- We need 720 of these a year, six in each training machine, to end the swing of a foot linkage and a hand lever quietly.
- Each sits on a fixed steel pin 22.2 mm across, between two plates 50.8 mm apart, and must stay put without a fastener.
- A flat steel striker comes square onto it. The striker is 44.45 mm wide along the pin, and across it reaches at least 13 mm to either side of the pin's axis.
- At the end of travel the striker's face must be 18 mm from the pin's axis.
- Load: 4.6 kN in regular use, and up to 11.5 kN when a user shoves hard.
- Indoors, under a cover.

A moulded sleeve of polyurethane rubber, 90 Shore A, with one flat, thick side answers this. The bore is 21.6 mm, 3% under the pin, so the sleeve is stretched on and grips by itself.

The striking face stands 18 mm from the pin's axis and leaves about 7 mm of rubber over the steel. Its flat is 21 mm wide, inside the striker's 26 mm, so the striker's edges that run along the pin don't cut into it. With its edges flattened it bears on some 945 mm²: 4.9 MPa in regular use and 12.2 MPa at the hardest shove. The second figure has to be proved by test.

The other sides only hold the sleeve on and are about 5 mm thick. The sleeve is 42 mm long, so that it ends 1.2 mm inside the striker's 44.45 mm at each end. At 46 mm it would stand 0.8 mm past the striker at each end, and there the striker's edges would cut into the rubber. It has to be pushed on to within 1 mm of the pin's middle to stay inside them. That leaves about 4.4 mm to each plate, room for the rubber to bulge. The section is constant along the pin, so a two-part mould with a core pin makes it.

CAD program (FreeCAD, mm):

```python
"""Stop buffer. About its pin. The striker comes from +x and lies on some 945 mm2."""

import math

import FreeCAD as App
import Part
from FreeCAD import Vector


STRETCH = 1.03
STOP_PIN_D, BUFFER_L, BUFFER_REACH = 22.225, 42, 18  # the length ends inside the striker's 44.45
BUFFER_OUTLINE = [(-16, 16, 14), (4, 16, 10), (BUFFER_REACH, 12, 2)]  # one half, from the pin toward the striker


def rounded(points):
    """A flat outline through (x, y, corner radius)."""
    corners = [Vector(x, y, 0) for x, y, r in points]
    arcs = []
    for i, corner in enumerate(corners):
        radius = points[i][2]
        back = (corners[i - 1] - corner).normalize()
        ahead = (corners[(i + 1) % len(corners)] - corner).normalize()
        inward = (back + ahead).normalize()
        half_angle = back.getAngle(ahead) / 2
        setback = radius / math.tan(half_angle)
        middle = corner + inward * (radius / math.sin(half_angle) - radius)
        arcs.append((corner + back * setback, middle, corner + ahead * setback))
    edges = []
    for i, (start, middle, end) in enumerate(arcs):
        edges.append(Part.Arc(start, middle, end).toShape())
        edges.append(Part.LineSegment(end, arcs[(i + 1) % len(arcs)][0]).toShape())
    return Part.Face(Part.Wire(edges))


def pad_outline(half):
    return rounded([(x, -y, r) for x, y, r in half] + half[::-1])


buffer = pad_outline(BUFFER_OUTLINE).extrude(Vector(0, 0, BUFFER_L))
buffer.translate(Vector(0, 0, -BUFFER_L / 2))
pin = Part.makeCylinder(STOP_PIN_D / STRETCH / 2, BUFFER_L + 2, Vector(0, 0, -BUFFER_L / 2 - 1))

result = buffer.cut(pin)
Part.show(result)
```
